- Sliding anchor for one closing line of a prosthetic hand. Turning a screw behind it tightens or slackens the line.
- It runs in a channel 4.9 square and 26 deep, open at the front, which must keep it from turning.
- Datum: the channel's rear end. Behind it is a 3 mm wall, through which an M3 × 20 screw enters on the channel's axis.
- As tied, the anchor's rear end stands 6.4 ahead of the datum. From there it must go back all the way, and forward at least 4 mm with 6 mm of thread still engaged.
- A 0.9 mm braided line is tied to its front end, and has to follow it into the channel.
- Pull: 22 N forward.
- 100 a year; sweat, up to 40 °C.

A square bar can't turn in a square channel, so the screw needs no second guide. It is 4.5 mm square, for 0.2 mm of play on each side, and 25 mm long.

The rear is tapped M3 for 18 mm, enough for the 17 mm of screw that enters at full take-up. Only 0.75 mm of wall is left round the thread. A screw forming its own thread could split that, so the hole is printed at 2.5 mm and tapped in a jig that backs the walls.

The line is tied through an eye 2 by 2.6 mm near the front. Grooves 1 mm deep sink its loop, so it doesn't jam at the channel's mouth. The bar in front of the eye bends at about (22 × 2 / 4) / (2.5 × 1.7² / 6) = 9 MPa, which PLA carries.

It is printed solid and lying, with the pull along the layers.

CAD program (CadQuery, mm):

```python
"""Tensioner pin. Along y from its tapped end."""

import cadquery as cq

LEAD_IN = 0.3
SLIDER_W = 4.5
SLIDER_L = 25  # tied at mid travel: its screw takes up 6.4, or lets out 4.6 with two diameters of thread left
EYE_AT, EYE_L, EYE_W = 3, 2.6, 2
EYE_GROOVE_W, EYE_GROOVE_DEEP = 1.2, 1  # sinks the line's loop, so that it follows the eye into the channel
PILOT_D = 2.5
PILOT_DEPTH = 19.4

eye = (
    cq.Workplane("XY")
    .box(EYE_W, EYE_L, 2 * SLIDER_W)
    .edges("|Z")
    .fillet(0.7)
    .translate((0, SLIDER_L - EYE_AT, 0))
)
groove = cq.Workplane("XY").box(EYE_GROOVE_W, 2 * EYE_AT, 2 * EYE_GROOVE_DEEP)
pilot = cq.Workplane("XZ").circle(PILOT_D / 2).extrude(-PILOT_DEPTH)

slider = (
    cq.Workplane("XY")
    .box(SLIDER_W, SLIDER_L, SLIDER_W, centered=(True, False, True))
    .edges()
    .chamfer(LEAD_IN)
    .cut(eye)
    .cut(groove.translate((0, SLIDER_L, SLIDER_W / 2)))
    .cut(groove.translate((0, SLIDER_L, -SLIDER_W / 2)))
    .cut(pilot)  # printed at the core size and tapped M3, as a screw that formed its own thread could split the thin walls
)

result = slider
```
